Please design the liquid-side half of a pulse damper. Liquid to or from a roller pump flows through it, and a diaphragm bulges with each pulse. The instrument holds two; we build 1200 a year.

Datum: the face against the cap, z = 0, with z pointing away from the wall it hangs on and y up.

- Cap: flat, 47 mm across, with a dish of 24 mm into which the diaphragm bulges.
- Diaphragm: silicone, 31 x 1.5. It must also seal.
- Clamping ring: 47 outside, 28.6 bore, its near face at z = 3.
- Three M3 screws through all of them at radius 19.5, one straight up, the others at 120 degrees.
- Three hose fittings, 1/4-28 flat-bottom, seat 8 deep, hexagon 7.9 across flats, pointing along z. The outlet goes highest, to let air out.

Pumps stop at 50 kPa. Liquids are saline, detergent and dilute bleach.

Polypropylene stands all three liquids, and at this number a small mould pays. The shape is therefore a straight pull with draft and walls near 2 mm: the roof is 2 thick, the dome's wall about 2, the flange 3.

The diaphragm lies in a recess 31.6 across and 1.2 deep. The flange closes on the cap and squeezes the 1.5 mm rim by 20%, whatever the torque on the screws. The chamber matches the cap's 24 mm dish. At 50 kPa the liquid pushes with 23 N (452 mm² x 0.05), under 8 N a screw on top of the force that squeezes the rim.

The dome is 28 across at its foot, so the ring drops over it with 0.3 to spare. Three bosses stand at radius 7, which leaves room between the hexagons. Each has a flat-floored port, tapped after moulding, and a 1.5 mm hole into the chamber. One boss is straight up for the outlet; a crescent 3 to 4 mm high above its hole may keep some air.

The part in build123d (millimetres):

```python
"""Damper body."""

from build123d import *

CUT = Mode.SUBTRACT
DAMPER_D = 47
DAMPER_T = 3
CHAMBER_D = 24
DIAPHRAGM_D = 31
DIAPHRAGM_T = 1.5
ROOF = 6
BOSS_TOP = 16
DAMPER_HOLES, DAMPER_PORTS = PolarLocations(19.5, 3, 90).locations, [q * Pos(0, 0, BOSS_TOP) for q in PolarLocations(7, 3, 90)]
PORT_D = 6.35
PORT_DEEP = 8
PORT_THREAD = 6.6


def rod(d, z0, z1, mode=Mode.ADD):
    with Locations((0, 0, (z0 + z1) / 2)):
        Cylinder(d / 2, abs(z1 - z0), mode=mode)


def bores(d, places, deep=12):
    with Locations(*places):
        rod(d, -deep, deep, CUT)


def turned(*profile):
    with BuildPart() as p:
        with BuildSketch(Plane.XZ):
            Polygon(*profile, align=None)
        revolve(axis=Axis.Z)
    return p.part


def port():
    rod(PORT_D, -PORT_THREAD, 0, CUT)
    rod(5.5, -PORT_DEEP, 0, CUT)


def damper_room():
    """The diaphragm's seat, the chamber and the holes to its ports."""
    r, seat = CHAMBER_D / 2, 0.8 * DIAPHRAGM_T
    with BuildPart() as p:
        add(turned((0, ROOF), (r - 1, ROOF), (r, seat), (DIAPHRAGM_D / 2 + 0.3, seat), (DIAPHRAGM_D / 2 + 0.3, 0), (0, 0)))
        with Locations(*DAMPER_PORTS):
            rod(1.5, ROOF - BOSS_TOP, -PORT_DEEP)
    return p.part


r = CHAMBER_D / 2
with BuildPart() as p:
    add(turned((0, 0), (DAMPER_D / 2, 0), (DAMPER_D / 2 - 0.1, DAMPER_T), (r + 2, DAMPER_T), (r + 1, ROOF + 2), (0, ROOF + 2)))
    with Locations(*DAMPER_PORTS):
        add(turned((0, -PORT_DEEP), (5.2, -PORT_DEEP), (5, 0), (0, 0)))
        port()
    add(damper_room(), mode=CUT)
    bores(3.4, DAMPER_HOLES)

result = p.part
```
